- Between the live supply lugs of a 400 V, three-pole breaker stand two insulating walls. Design the wall; 2,400 are needed a year.
- Datum: the chassis pan, below the breaker's supply face; x runs outward along the cables, z up from the pan.
- Breaker: a groove 2.2 mm wide and 6 deep in that face, from z = 35 upward, open at the top.
- Cable saddle, fitted first: floor at z = 2; low wall from x = 0 to 2, up to z = 34.5; high wall from x = 65.5 to 67.5, with a slit 3 mm wide from z = 51 upward. Its inside bends have 2 mm radius.
- Shield, fitted afterwards: roof at z = 84; end flap from x = 68 outward, down to z = 59; inside bend 2 mm.
- When the breaker clears a 10 kA fault, hot gas blows along both faces.
- Dry indoor air. The wall must go in from above, without tools.

Hot gas and live lugs on both sides call for a stiff sheet that resists flame and tracking. I chose GPO-3, a glass-polyester laminate, 2 mm thick for the 2.2 mm groove. It is routed, because a laser would char the edges into a conducting path.

The outline follows its neighbours closely, so that little gas can cross between phases. It stops 0.2 mm above the saddle's floor and 0.5 mm under the shield's roof. At the breaker it steps over the low wall and fills the groove to its full 6 mm. At the cable end it passes into the slit, and a tongue 6 mm high sticks out 6 mm beyond the saddle, below the shield's flap.

Groove and slit are both open at the top, so the wall drops in and needs no fastener. Its top and bottom corners have 2 mm radii to clear the bends of shield and saddle; the others have 1.2 mm, so that the router's cutter can form the inside ones.

CAD program (CadQuery, mm):

```python
"""Phase barrier. Rigid wall between two bays. It drops into the breaker's groove and a slit in the saddle. Origin: on the pan, under the breaker's supply face, in the middle of the wall's thickness."""

import cadquery as cq

RISER_H = 27
MAIN_H = 60
TERMINAL_Z = 24
SHIELD_L, SHIELD_T, SHIELD_R, SHIELD_PLAY = 67, 2, 2, 0.5
SHIELD_H = RISER_H + MAIN_H - 1
CORE_WINDOW = 20
CORE_H = RISER_H + TERMINAL_Z + CORE_WINDOW / 2  # of the cable cores' axes above the pan
SADDLE_L = SHIELD_PLAY + SHIELD_L
BARRIER_T, BARRIER_GRIP, BARRIER_Z, BARRIER_PLAY = 2, 6, 8, 0.2  # the breaker's groove: deep, above its base, wider
BARRIER_TONGUE, BARRIER_R = 6, 1.2  # past the saddle, and high; corners, as the router leaves them

back, front = SHIELD_T + SHIELD_PLAY, SADDLE_L - SHIELD_T - SHIELD_PLAY
floor, groove, roof = SHIELD_T + BARRIER_PLAY, RISER_H + BARRIER_Z, SHIELD_H - SHIELD_T - SHIELD_PLAY
slit, tip = CORE_H - CORE_WINDOW / 2 + SHIELD_PLAY, SADDLE_L + BARRIER_TONGUE
outline = [
    (back, floor), (front, floor), (front, slit), (tip, slit), (tip, slit + BARRIER_TONGUE),
    (SADDLE_L, slit + BARRIER_TONGUE), (SADDLE_L, roof), (-BARRIER_GRIP, roof), (-BARRIER_GRIP, groove),
    (back, groove),
]
barrier = (
    cq.Workplane("XZ")
    .polyline(outline)
    .close()
    .extrude(BARRIER_T / 2, both=True)
    .edges("|Y")
    .edges("not (<Z or >Z)")
    .fillet(BARRIER_R)
    .edges("|Y")
    .edges("<Z or >Z")
    .fillet(SHIELD_R)
)

result = barrier
```
